A gearbox takes its drive from a plain motor shaft through this piece, which also holds the first sun gear. Stations are from the motor face.

- Motor shaft: 24 k6, up to 58 mm long, no key.
- Bearing: 35 mm bore, 14 wide, from 50 to 64, kept on by a 35 x 1.5 circlip.
- Sun gear: shank 14.045 h6, 9 mm long, shoulder at 69, held by friction alone.
- The shaft is gripped and freed with a 5 mm hex key, which arrives along y at station 31, 16.5 mm off the axis.
- Torque is 3.6 Nm, 7.2 in an emergency stop; speed 3,000 rpm, 4,500 at most.
- Room: a 62 mm bore from station 10, narrowed to 50 mm between 48 and 50 and again from 64 to 66.
- The sun must run true to the bearing. Yearly need: 1,500.

The hub has to clamp, run true and stay balanced at 4,500 rpm. It is turned from 42CrMo4, toughened to 30 HRC, with the journal ground first. Both bores are then ground from the clamp end, in one holding by that journal, so that motor shaft, bearing and sun share an axis. Drilling, slitting and blackening follow.

The clamp end is 48 mm across. A radial slit and a cross slit, both 1.5 mm wide, free one half of its first 18 mm, and a tangential M6 screw at station 31 draws it shut. Counting only 10 kN of screw force, it holds 0.1 x 10,000 x 0.024 = 24 Nm. The head sits in a notch open to the rim. Two 7 mm holes on the far side make up for the metal lost at slit and notch.

The 24.02 mm bore is 38 deep, 2 mm more than the longest shaft reaches. Beyond it a 14 H7 bore grips the sun's shank by at least 0.016 mm.

CAD program (FreeCAD, mm):

```python
"""Input hub. z = 0 is its motor end, at station 22; +Z runs toward the sun gear."""

import math
import FreeCAD as App
import Part
from FreeCAD import Vector

ADAPTER_L = 50
X_CLAMP_SCREW, CLAMP_SCREW_OFFSET = 31, 16.5
EDGE = 0.5
LEAD_IN = 1
X_REAR = ADAPTER_L
CLEARANCE = {5: 5.5, 6: 6.6}
COUNTERBORE = {5: 9, 6: 11}
DRILL_POINT = 140
BEARING_GRIP = 0.012  # k6 journal, drawn this much over the bearing's bore
MOTOR_SHAFT_D, X_MOTOR_SHAFT_END = 24 + 0.02, 60  # 24 G7, for a k6 shaft up to 58 long
BEARING_BORE = 35
BEARING_W = 14  # the input's ball bearing, 6007-2RS, with C3 clearance since both its rings sit tight
ABUTMENT_D = 42
RELIEF_D, RELIEF_W = 34.4, 2  # run-out for the grinding wheel at a journal's shoulder
SHAFT_GROOVE_D = 33
SHAFT_GROOVE_W = 1.6
JOURNAL_D = BEARING_BORE + BEARING_GRIP
X_INPUT_BEARING = X_REAR
X_HUB_CLIP = X_INPUT_BEARING + BEARING_W
SUN_SHANK_D = 14
X_HUB, X_HUB_END = 22, 69
CLAMP_D, CLAMP_L, CLAMP_BODY_L, SLIT_W = 48, 18, 24, 1.5
CLAMP_M = 6
CLAMP_SEAT = 7
BALANCE_D, BALANCE_DEPTH, BALANCE_R, BALANCE_ANGLES = 7, 15, 18, (185, 215)
HUB_L = X_HUB_END - X_HUB


def polar(radius, degrees):
    return radius * math.cos(math.radians(degrees)), radius * math.sin(math.radians(degrees))


def chamfered(corners):
    """(diameter, z) corners; a third number is the chamfer at that corner."""
    points = []
    for k, (d, z, *size) in enumerate(corners):
        if not size:
            points.append((d, z))
            continue
        for other in (corners[k - 1], corners[(k + 1) % len(corners)]):
            share = size[0] / math.hypot((other[0] - d) / 2, other[1] - z)
            points.append((d + (other[0] - d) * share, z + (other[1] - z) * share))
    return points


def half_section(corners):
    """The face that a turned piece is revolved from."""
    points = [Vector(d / 2, 0, z) for d, z in chamfered(corners)]
    return Part.Face(Part.makePolygon(points + points[:1]))


def turned(corners):
    return half_section(corners).revolve(Vector(0, 0, 0), Vector(0, 0, 1), 360)


def groove(inner_d, outer_d, middle, width):
    return turned([(inner_d, middle - width / 2), (outer_d, middle - width / 2), (outer_d, middle + width / 2), (inner_d, middle + width / 2)])


def point_length(d):
    return d / 2 / math.tan(math.radians(DRILL_POINT / 2))


BALANCE_HOLES = [polar(BALANCE_R, a) for a in BALANCE_ANGLES]
HUB_ABUTMENT = X_INPUT_BEARING - X_HUB
HUB_GROOVE = X_HUB_CLIP + SHAFT_GROOVE_W / 2 - X_HUB
HUB_BORE_DEPTH = X_MOTOR_SHAFT_END - X_HUB
HUB_SCREW = X_CLAMP_SCREW - X_HUB


def balance_hole():
    return turned([(0, 0), (BALANCE_D, 0), (BALANCE_D, BALANCE_DEPTH), (0, BALANCE_DEPTH + point_length(BALANCE_D))])


def screw_notch():
    x, y = CLAMP_SCREW_OFFSET, -CLAMP_SEAT
    r = COUNTERBORE[CLAMP_M] / 2
    top, bottom = Vector(x, y, HUB_SCREW + r), Vector(x, y, HUB_SCREW - r)
    end = Part.Arc(top, Vector(x - r, y, HUB_SCREW), bottom).toShape()
    sides = Part.makePolygon([bottom, bottom + Vector(CLAMP_D / 2, 0, 0), top + Vector(CLAMP_D / 2, 0, 0), top])
    return Part.Face(Part.Wire([end] + sides.Edges)).extrude(Vector(0, -CLAMP_D / 2, 0))


hub = turned([(MOTOR_SHAFT_D, 0, LEAD_IN), (CLAMP_D, 0, EDGE), (CLAMP_D, CLAMP_BODY_L, EDGE), (ABUTMENT_D, CLAMP_BODY_L), (ABUTMENT_D, HUB_ABUTMENT),
              (JOURNAL_D, HUB_ABUTMENT), (JOURNAL_D, HUB_L, LEAD_IN), (SUN_SHANK_D, HUB_L, EDGE),
              (SUN_SHANK_D, HUB_BORE_DEPTH), (MOTOR_SHAFT_D, HUB_BORE_DEPTH)])
hub = hub.cut(groove(SHAFT_GROOVE_D, ABUTMENT_D, HUB_GROOVE, SHAFT_GROOVE_W))
hub = hub.cut(groove(RELIEF_D, ABUTMENT_D, HUB_ABUTMENT + RELIEF_W / 2, RELIEF_W))

# The cross slit frees half of the clamp, and the radial slit lets the screw draw it shut
hub = hub.cut(Part.makeBox(2 * CLAMP_D, CLAMP_D, SLIT_W, Vector(-CLAMP_D, -SLIT_W / 2, CLAMP_L)))
hub = hub.cut(Part.makeBox(CLAMP_D, SLIT_W, CLAMP_L, Vector(0, -SLIT_W / 2, 0)))

# The screw's head sits in a notch that is open to the rim
hub = hub.cut(screw_notch())
seat = Vector(CLAMP_SCREW_OFFSET, -CLAMP_SEAT, HUB_SCREW)
hub = hub.cut(Part.makeCylinder(CLEARANCE[CLAMP_M] / 2, CLAMP_SEAT, seat, Vector(0, 1, 0)))
hub = hub.cut(Part.makeCylinder(CLAMP_M / 2, CLAMP_D, seat, Vector(0, 1, 0)))

for x, y in BALANCE_HOLES:
    hub = hub.cut(balance_hole().translated(Vector(x, y, 0)))

result = hub.removeSplitter()
Part.show(result)
```
